Beside the motor of a linear stage, this part carries a twelve-pole socket and hides its wiring. It fixes to a bracket's flat side, taken as y 0, which runs from x 0 to 50 and has M3 threads at x 12 and 24, z -3.5 and 4.5. The stage's mounting face lies at z -15.5. Its moving table runs out over the part as far as x 40.5, with its underside at z 14.5. The socket faces +x, with a 30 mm square flange, M2.5 screws on a 23 mm square and a 20 mm tail 10 mm long. A 3 mm motor lead arrives from +x at y 3.5, z 5, with its plug already fitted. A second lead enters at x 0, and its 11.9 x 4.4 mm plug must pass. Thirty a year, for a dry laboratory.

The wiring needs room and the socket needs a stiff face, so I mill a hollow block from 6061-T6. The cavity is 45 x 17 mm and 32 mm deep, cut from the bracket's side, whose flank then covers most of the opening. Top and bottom walls are 2 mm, and the outer wall is 6 mm to take counterbores for four long M3 screws.

The body is 21 mm high and stays 4 mm under the table, but the socket's flange needs 30 mm, so the last 13 mm, beyond the table's reach, grows into a square head. Its lower edge stays 0.5 mm above the mounting face.

The motor's lead cannot be threaded through a hole with its plug on. A 3.2 mm notch, open toward the bracket, lets it be laid in sideways. The other plug measures 12.7 mm across its corners and passes a 14 mm hole.

CAD program (build123d, mm):

```python
"""Socket housing."""

import itertools
from build123d import *

RIGHT = (1, 0, 0)
LEFT = (-1, 0, 0)
BACK = (0, 1, 0)
BELOW = (Align.CENTER, Align.CENTER, Align.MAX)


def span(size, middle=0):
    return (middle - size / 2, middle + size / 2)


def grid(*axes):
    """Every point that the given x, y and z values make."""
    return list(itertools.product(*(a if isinstance(a, (list, tuple)) else [a] for a in axes)))


PITCH = {2: 0.4, 2.5: 0.45, 3: 0.5, 4: 0.7, 5: 0.8, 6: 1}
CLEARANCE = {2: 2.4, 2.5: 2.9, 3: 3.4, 4: 4.5, 5: 5.5, 6: 6.6}
COUNTERBORE = {3: 6.2, 4: 7.5, 5: 9.5, 6: 11}
SINK = {3: 3.2, 4: 4.2, 5: 5.5, 6: 6.5}
LEAD_IN = 0.3
RUN_GAP = 0.5
POCKET_R = 5.5
BRACKET_W = 44
LEAD_Y = 25.5
LEAD_Z = 20.5
HOUSING_L, HOUSING_W, HOUSING_H, HOUSING_Z, HOUSING_HEAD_L = 64, 38, 21, 15.5, 13
HOUSING_SCREW_X, HOUSING_SCREW_Z = (12, 24), (-3.5, 4.5)
ROOM_X, ROOM_H, ROOM_DEPTH, WIRE_HOLE, LEAD_HOLE, LEAD_NOTCH = (3, 48), 17, 32, 14, 4.5, 3.2  # wiring room
SOCKET_W = 30
SOCKET_HOLES = span(23)
SOCKET_TAIL_D = 20
SOCKET_TAIL_L = 10
SOCKET_Y = HOUSING_W - SOCKET_W / 2
LEAD_AT, SENSOR_LEAD_Y = (LEAD_Y - BRACKET_W / 2, LEAD_Z - HOUSING_Z), ROOM_DEPTH - WIRE_HOLE / 2 - RUN_GAP


def spots(way, points):
    """A place at each point, its z pointing out of the face."""
    return [Plane(origin=point, z_dir=way).location for point in points]


def on(way, *axes):
    return Locations(*spots(way, grid(*axes)))


def block(x, y, z, mode=Mode.ADD):
    with Locations((min(x), min(y), min(z))):
        Box(*(abs(b - a) for a, b in (x, y, z)), align=Align.MIN, mode=mode)


def drilled(d, depth):
    Cylinder(d / 2, depth, align=BELOW, mode=Mode.SUBTRACT)


def tapped(size, depth):
    """A thread, and its tap drill two pitches further."""
    drilled(size, depth)
    drilled(size - PITCH[size], depth + 2 * PITCH[size])


def counterbored(size, depth, sink=None):
    drilled(CLEARANCE[size], depth)
    drilled(COUNTERBORE[size], sink or SINK[size])


def seat(d, depth):
    """A fitting bore with a lead-in."""
    drilled(d, depth)
    Cone(d / 2, d / 2 + LEAD_IN, LEAD_IN, align=BELOW, mode=Mode.SUBTRACT)


head_x = HOUSING_L - HOUSING_HEAD_L
with BuildPart() as housing:
    block((0, head_x), (0, HOUSING_W), span(HOUSING_H))
    block((head_x, HOUSING_L), span(SOCKET_W, SOCKET_Y), span(SOCKET_W))
    with BuildSketch(Plane.XZ), Locations((sum(ROOM_X) / 2, 0)):
        RectangleRounded(ROOM_X[1] - ROOM_X[0], ROOM_H, POCKET_R)
    extrude(amount=-ROOM_DEPTH, mode=Mode.SUBTRACT)
    with on(RIGHT, HOUSING_L, SOCKET_Y, 0):
        drilled(WIRE_HOLE, HOUSING_L - ROOM_X[1] + POCKET_R)
        seat(SOCKET_TAIL_D + 0.5, SOCKET_TAIL_L + 1)
    with on(RIGHT, HOUSING_L, [SOCKET_Y + y for y in SOCKET_HOLES], SOCKET_HOLES):
        tapped(2.5, 6)
    with on(LEFT, 0, SENSOR_LEAD_Y, 0):
        seat(WIRE_HOLE, ROOM_X[0] + POCKET_R)  # passes the sensor lead's plug
    with on(RIGHT, head_x, *LEAD_AT):
        drilled(LEAD_HOLE, head_x - ROOM_X[1] + POCKET_R)
    block((ROOM_X[1] - POCKET_R, head_x), (0, LEAD_AT[0]), span(LEAD_NOTCH, LEAD_AT[1]), Mode.SUBTRACT)  # the motor's lead is laid in
    with on(BACK, HOUSING_SCREW_X, HOUSING_W, HOUSING_SCREW_Z):
        counterbored(3, HOUSING_W - ROOM_DEPTH)

result = housing.part
```
